The white front half of a talking toy's head closes on a rear half at y = 0 and must survive 1 m falls; 100,000 a year. From the head's centre (z up), the seam is a full oval 48.4 mm wide, from z = -21.7 to 22.8. A window with an oval rim, 36.8 mm wide from z = -15.2 to 17.4, seats 12.2 mm in front of the seam. Behind it a display of 37.7 by 23.1 by 1.5 mm, its face at 10 mm, shows 33.8 by 21.1 mm centred on x = 0, z = -1.4; its border is 2.9 mm wide at the +x end, where the flex leaves, and 1 mm elsewhere. The display's carrier has its face at 7.8 mm, and a circuit board lies at 5.2 mm with screw holes at x = 0, z = 12 and -14.8. Four 1.7 mm screws arrive from behind at x = ±12.6, z = 14.2 and -15.3. Both halves share a 50 N push on a board 11.6 mm deep at z = 18.7, and grip the neck's plate, 18 by 17 by 1.6 mm, at z = -18.5. The board lies in a crown, 22 by 14 mm with round ends, which carries the button; its tabs, 15 mm wide and from z = 18.7 to 19.7, reach 8 mm to either side of the seam. The plate's 14 mm spigot leaves through the chin, which is flat at z = -21 and bears on the body's collar, 24.4 mm wide. Ears, 10.8 by 16.4 mm, sit on the rear half against the seam at x = ±22.9, z = -3.4.

All but the window is put in from the seam, so one core can form the whole inside and the cavity only the skin and the window's seat. It is injection moulded in white polycarbonate with a 1.8 mm wall.

A 1.2 mm bezel carries the window in front. Behind it a land 1 mm high takes the display's border, and leaning lugs centre the lit area on the opening.

Two 3.1 mm posts reach back to the circuit board and take its screws; ledges beside them stop the carrier. The case screws bite into 3.8 mm bosses, each tied to the wall by a web.

Two ribs under the upper board take this half's 25 N: 25 / (2 × 1.1 × 2.6) = 4.4 MPa of pressure, and an estimated 25 MPa in bending at the wall. Stiffer ribs, 1.4 mm thick, grip the neck's plate. Along the seam a tongue 1.2 mm high and 1 mm thick locates the rear half.

The model, in CadQuery:

```python
"""Head front."""

from math import cos, radians, sin, tan
import cadquery as cq

FRONT, REAR = -1, 1  # the two ways along y from the seam
WALL = 1.8
RIB, KEY_RIB = 1.1, 1.4  # plain ribs, and those that take the neck's torque
RIB_ROOT = 1.25  # ribs and bosses end this far under the skin
JAW = 1.9  # of a rib, beside the flange that it holds
DRAFT = 1  # degrees, on ribs and bosses
SKIN_DRAFT = 0.02  # share by which a domed skin leans in over its depth
GAP = 0.1  # round what nests, is trapped or is bonded
SNUG = 0.05  # round the display, between its lugs
LEAD_IN, FLARE = 0.3, 0.5  # at the screw pilots and past the ears, and in the mouths of jaws
LIP_H, LIP_OUT, LIP_IN = 1.2, 1.1, 2.1  # tongue in the seam: height, and its faces under the skin
HEAD_LIP_ROOT = 7
HEAD_Z = 60
HEAD_OVAL = (24.2, -0.5, 23.3, 21.2, 2.2, 2.6)
HEAD_POLE = 1.2  # level at which face and back stand out furthest
HEAD_DEPTH = {FRONT: (18.5, 3.1), REAR: (20.5, 2.8)}  # depth and fullness
WINDOW_OVAL = (18.4, -0.3, 17.7, 14.9, 2.3, 2.5)
WINDOW_SEAT, BEZEL_T = -12.2, 1.2
BEZEL_Y = WINDOW_SEAT + BEZEL_T
PILOT_D, PILOT_END, PILOT_L, CLEAR_D, BOSS_D = 1.4, 1.2, 8, 1.9, 3.8
SMALL_PILOT_D = 1.1
SMALL_PILOT_L = 4.5
SMALL_CLEAR_D = 1.6
CASE_SCREW_X, CASE_SCREW_ZS = 12.6, (14.2, -15.3)  # above and below the display
CASE_SCREWS = [(x, z) for z in CASE_SCREW_ZS for x in (CASE_SCREW_X, -CASE_SCREW_X)]
EAR_X, EAR_Z, EAR_TILT = 22.9, -3.4, 3
EAR_OVAL = (5.4, 0, 8.2, 8.2, 2.1, 2.1)
CROWN_W = 22
CROWN_D = 14
CROWN_UNDER = 19.7
CROWN_TAB_W, CROWN_TAB_Y, CROWN_RIB_X, CROWN_RIB_Y = 15, 8, 6.6, 4.4
BEARER_X, BEARER_Y, BEARER_H = 3.2, 2.7, 3.7  # ribs that carry the crown's board right under the button
CROWN_BOARD_T = 1.0
CROWN_FOOT = CROWN_UNDER - CROWN_BOARD_T
VIEW_W, VIEW_H, VIEW_R, VIEW_Z = 33.8, 21.1, 4, -1.4  # lit area of a 1.57 inch LCD; eyes and mouth take 33 by 21
BORDER, FLEX_BORDER, DISPLAY_T = 1.0, 2.9, 1.5  # its dark border is wider at the flex's end
DISPLAY_W, DISPLAY_H, DISPLAY_R = VIEW_W + BORDER + FLEX_BORDER, VIEW_H + 2 * BORDER, VIEW_R + BORDER
VIEW_MARGIN, LAND_H, WINDOW_LEDGE = 0.3, 1.0, 1.0  # the border is bonded on a land behind the bezel
GUIDE_LUG_X, GUIDE_LUG_Z, GUIDE_LUG_W, GUIDE_LUG_LEAN = 7.5, 5.5, 2, 10  # lugs that centre the lit area
CUSHION_ROOM = 0.7
DISPLAY_Y = BEZEL_Y + LAND_H
CARRIER_Y = DISPLAY_Y + DISPLAY_T + CUSHION_ROOM
POST_D = 3.1
POST_Z = 13.4
LEDGE_W = 8
MAIN_Y = -5.2
NECK_Z = 39
SPIGOT_D = 14
SPIGOT_PLATE_W, SPIGOT_PLATE_D, SPIGOT_PLATE_R, SPIGOT_PLATE_Z, SPIGOT_PLATE_T = 18, 17, 3, 2.5, 1.6
NECK_RIB_X = 6
NECK_RIB_Y = 6.2
NECK_JAW = 1.5
BODY_OVAL = (20.6, 22, 17.8, 22, 2.6, 2.2)
COLLAR_D = 24.4


def facing(y, way, level=0):
    """The workplane at y whose normal points the given way; its y axis is up."""
    return cq.Workplane(cq.Plane((0, y, level), (-way, 0, 0), (0, way, 0)))


def oval(half, level, up, down, full_up, full_down, inset=0, count=32):
    """Points round a full oval, clockwise from its top."""
    points = []
    for k in range(count):
        across, high = sin(radians(360 * k / count)), cos(radians(360 * k / count))
        reach, full = (up, full_up) if high > 0 else (down, full_down)
        r = (abs(across / (half - inset)) ** full + abs(high / (reach - inset)) ** full) ** (-1 / full)
        points.append((r * across, level + r * high))
    return points


def outline(plane, points):
    return plane.spline(points, periodic=True, makeWire=True)


def rounded(plane, width, height, radius):
    return plane.rect(width - 2 * radius, height - 2 * radius).offset2D(radius)


def drafted(profile, depth, lean=DRAFT):
    """The outlines drawn on a workplane, extruded so that they widen by the lean, with sharp corners."""
    along = cq.Location(profile.plane.zDir * depth)
    grow = depth * tan(radians(lean))
    solids = []
    for wire in profile.vals():
        end = wire.offset2D(grow, "intersection")[0].moved(along)
        solids.append(cq.Solid.makeLoft([wire, end], True))
    return cq.Workplane(obj=cq.Compound.makeCompound(solids))


def dome(points, pole, depth, full, way):
    """An outline lofted along y, shrinking toward its pole: 2 is an ellipse in section, 3 is fuller."""
    sections = []
    for angle in range(0, 85, 7):
        c, s = cos(radians(angle)), sin(radians(angle))
        r = (c**full + s**full) ** (-1 / full)
        size = r * c * (1 - SKIN_DRAFT * r * s)
        section = [(x * size, pole + (z - pole) * size) for x, z in points]
        sections.append(outline(facing(way * depth * r * s, way), section).val())
    return cq.Workplane(obj=cq.Solid.makeLoft(sections))


def tongue(shape, root):
    """The band that stands up from a front shell's rim; its root runs out in the wall."""
    band = outline(facing(LIP_H, FRONT), oval(*shape, LIP_OUT)).extrude(LIP_H + root)
    inside = [
        outline(facing(LIP_H - depth, FRONT), oval(*shape, LIP_IN + depth * tan(radians(DRAFT)))).val()
        for depth in (0, LIP_H + root)
    ]
    return band.cut(cq.Workplane(obj=cq.Solid.makeLoft(inside)))


def flare(y, way, floor, height=0):
    """The lead-in at the mouth of jaws that begin at y and grip from floor to floor + height."""
    return (
        cq.Workplane("YZ")
        .polyline([
            (way * (y + FLARE), floor),
            (way * (y - FLARE), floor - 2 * FLARE),
            (way * (y - FLARE), floor + height + 2 * FLARE),
            (way * (y + FLARE), floor + height + GAP),
        ])
        .close()
        .extrude(SPIGOT_PLATE_W / 2, both=True)
    )


def rib_pair(x, y, way, z, thick, high):
    """Two ribs at +-x that run from y out to the wall and beyond; they rise from z, or hang if high is negative."""
    middle = z + high / 2
    profile = facing(way * y, way).pushPoints([(x, middle), (-x, middle)]).rect(thick, abs(high))
    return drafted(profile, BODY_OVAL[0])


def head_dome(way, inset=0):
    depth, full = HEAD_DEPTH[way]
    return dome(oval(*HEAD_OVAL, inset), HEAD_POLE, depth - inset, full, way)


def head_shell(way):
    """What both halves of the head share: the wall, and the ribs that grip crown and spigot."""
    plate = NECK_Z - HEAD_Z + SPIGOT_PLATE_Z
    ribs = (
        rib_pair(CROWN_RIB_X, CROWN_RIB_Y, way, CROWN_FOOT - JAW, RIB, CROWN_D)
        .union(rib_pair(NECK_RIB_X, NECK_RIB_Y, way, plate + SPIGOT_PLATE_T + NECK_JAW, KEY_RIB, -CROWN_D))
        .intersect(head_dome(way, WALL / 2))
        .cut(flare(CROWN_RIB_Y, way, CROWN_FOOT - GAP))
        .cut(flare(NECK_RIB_Y, way, plate, SPIGOT_PLATE_T))
    )
    return head_dome(way).cut(neck_flat()).cut(head_dome(way, WALL)).union(ribs)


def bearers(way):
    """The ribs on which the crown's board lies: they take a push on the button into the shell."""
    above = cq.Workplane(origin=(0, 0, CROWN_FOOT)).box(2 * CROWN_W, 2 * CROWN_W, CROWN_D, centered=(True, True, False))
    return (
        rib_pair(BEARER_X, BEARER_Y, way, CROWN_FOOT - BEARER_H, RIB, CROWN_D)
        .intersect(head_dome(way, RIB_ROOT - GAP))
        .cut(above)
        .cut(flare(BEARER_Y, way, CROWN_FOOT))
    )


def head_openings():
    """The seats of crown and spigot in the seam. The spigot's plate lies on its jaws and between them without play."""
    crown = cq.Workplane(origin=(0, 0, CROWN_FOOT - GAP)).slot2D(CROWN_W + 2 * GAP, CROWN_D + 2 * GAP).extrude(CROWN_D)
    tabs = (
        cq.Workplane(origin=(0, 0, CROWN_FOOT - GAP))
        .rect(CROWN_TAB_W + 2 * GAP, 2 * (CROWN_TAB_Y + GAP))
        .extrude(CROWN_BOARD_T + 2 * GAP)
    )
    plate = rounded(
        cq.Workplane(origin=(0, 0, NECK_Z - HEAD_Z + SPIGOT_PLATE_Z)),
        SPIGOT_PLATE_W + 2 * GAP, SPIGOT_PLATE_D, SPIGOT_PLATE_R,
    ).extrude(SPIGOT_PLATE_T + GAP)
    spigot = (
        cq.Workplane(origin=(0, 0, NECK_Z - HEAD_Z - GAP))
        .circle(SPIGOT_D / 2 + 2 * GAP)
        .extrude(SPIGOT_PLATE_Z + 2 * GAP)
    )
    return crown.union(tabs).union(plate).union(spigot)


def neck_flat():
    """What is taken off under the chin, so that the head bears on the collar."""
    seat, lean = NECK_Z - HEAD_Z, COLLAR_D * tan(radians(DRAFT))
    return (
        cq.Workplane("YZ")
        .polyline([
            (0, seat),
            (-COLLAR_D, seat + lean),
            (-COLLAR_D, seat - WALL),
            (COLLAR_D, seat - WALL),
            (COLLAR_D, seat + lean),
        ])
        .close()
        .extrude(COLLAR_D, both=True)
    )


def webbed_bosses(diameter, web, way):
    """The four screw bosses from the seam, each tied to the wall by a web."""
    r = diameter / 2
    root = (r**2 - (web / 2) ** 2) ** 0.5  # where the web leaves the boss
    bosses = cq.Workplane()
    for x, z in CASE_SCREWS:
        profile = (
            cq.Workplane(cq.Plane((x, 0, z), (x, 0, z), (0, way, 0)))  # its x axis points out to the wall
            .moveTo(root, web / 2)
            .lineTo(2 * diameter, web / 2)
            .lineTo(2 * diameter, -web / 2)
            .lineTo(root, -web / 2)
            .threePointArc((-r, 0), (root, web / 2))
            .close()
        )
        bosses = bosses.union(drafted(profile, HEAD_DEPTH[way][0]))
    return bosses


def board_posts(length):
    """The two round posts for the main board, wider toward the front."""
    r = POST_D / 2
    return cq.Workplane(obj=cq.Compound.makeCompound([
        cq.Solid.makeCone(
            r, r + length * tan(radians(DRAFT)), length,
            cq.Vector(0, MAIN_Y, VIEW_Z + z), cq.Vector(0, FRONT, 0),
        )
        for z in (POST_Z, -POST_Z)
    ]))


def display_plan(plane, grow=0):
    """The display's outline from behind, about the middle of its lit area."""
    return rounded(
        plane.moveTo((BORDER - FLEX_BORDER) / 2, 0),
        DISPLAY_W + 2 * grow, DISPLAY_H + 2 * grow, DISPLAY_R + grow,
    )


def lit_area(plane, grow):
    return rounded(plane, VIEW_W + 2 * grow, VIEW_H + 2 * grow, VIEW_R + grow)


def at_view(y, way=REAR):
    """The workplane at y, about the middle of the lit area."""
    return facing(y, way, VIEW_Z)


depth = HEAD_DEPTH[FRONT][0]
posts = [(0, POST_Z), (0, -POST_Z)]

lug_h = LAND_H + DISPLAY_T
lugs = (
    at_view(BEZEL_Y)
    .pushPoints([(GUIDE_LUG_X, 0), (-GUIDE_LUG_X, 0)])
    .rect(GUIDE_LUG_W, 2 * DISPLAY_H)
    .extrude(lug_h)
    .union(
        at_view(BEZEL_Y)
        .pushPoints([(0, GUIDE_LUG_Z), (0, -GUIDE_LUG_Z)])
        .rect(2 * DISPLAY_W, GUIDE_LUG_W)
        .extrude(lug_h)
    )
    .intersect(display_plan(at_view(BEZEL_Y), GAP + KEY_RIB).extrude(lug_h))
    .cut(lit_area(at_view(BEZEL_Y), BORDER).extrude(lug_h))
    .cut(drafted(display_plan(at_view(DISPLAY_Y), SNUG), DISPLAY_T, GUIDE_LUG_LEAN))
)

# the bezel behind the window
bezel = facing(BEZEL_Y, FRONT).box(3 * depth, 3 * depth, depth, centered=(True, True, False))
# the display's land
land = (
    lit_area(at_view(BEZEL_Y), VIEW_MARGIN + RIB)
    .extrude(LAND_H)
    .cut(lit_area(at_view(BEZEL_Y), VIEW_MARGIN).extrude(LAND_H))
)
fittings = (
    bezel.union(land)
    .union(lugs)
    .union(webbed_bosses(BOSS_D, RIB, FRONT))
    .union(board_posts(MAIN_Y - WINDOW_SEAT))
    # ledges for the carrier
    .union(drafted(at_view(CARRIER_Y, FRONT).pushPoints(posts).rect(LEDGE_W, RIB), CARRIER_Y - WINDOW_SEAT))
    .intersect(head_dome(FRONT, RIB_ROOT))
)

shell = (
    head_shell(FRONT)
    # the wall gives way to one corner of the display
    .cut(drafted(display_plan(at_view(DISPLAY_Y), GAP), -DISPLAY_Y))
    .union(fittings)
    .cut(drafted(display_plan(at_view(DISPLAY_Y), SNUG / 2), -DISPLAY_Y))
    .union(tongue(HEAD_OVAL, HEAD_LIP_ROOT))
)
for side in (1, -1):  # the tongue stops at the ears
    shell = shell.cut(
        cq.Workplane()
        .box(2 * EAR_OVAL[0], 2 * LIP_H, 2 * (EAR_OVAL[2] + LEAD_IN), centered=(True, False, True))
        .rotate((0, 0, 0), (0, 1, 0), side * EAR_TILT)
        .translate((side * EAR_X, 0, EAR_Z))
    )
shell = shell.cut(head_openings()).union(bearers(FRONT))

window = drafted(outline(facing(WINDOW_SEAT, FRONT), oval(*WINDOW_OVAL, -GAP)), depth + WINDOW_SEAT)
# the opening shows all the lit area that lies behind the window
opening = (
    lit_area(at_view(BEZEL_Y, FRONT), VIEW_MARGIN)
    .extrude(BEZEL_T)
    .intersect(outline(facing(BEZEL_Y, FRONT), oval(*WINDOW_OVAL, WINDOW_LEDGE)).extrude(BEZEL_T))
)
shell = shell.cut(window).cut(opening)

for x, z in CASE_SCREWS:  # the pilots go on past the screws, to core the bosses
    start, inward = cq.Vector(x, 0, z), cq.Vector(0, FRONT, 0)
    shell = shell.cut(cq.Workplane(obj=cq.Solid.makeCone(PILOT_D / 2, PILOT_END / 2, PILOT_L, start, inward)))
    shell = shell.cut(cq.Workplane(obj=cq.Solid.makeCone(CLEAR_D / 2, PILOT_END / 2, LEAD_IN, start, inward)))

shell = (
    shell.copyWorkplane(at_view(MAIN_Y))
    .pushPoints(posts)
    .cskHole(SMALL_PILOT_D, SMALL_CLEAR_D, 90, SMALL_PILOT_L)
)

result = shell
```
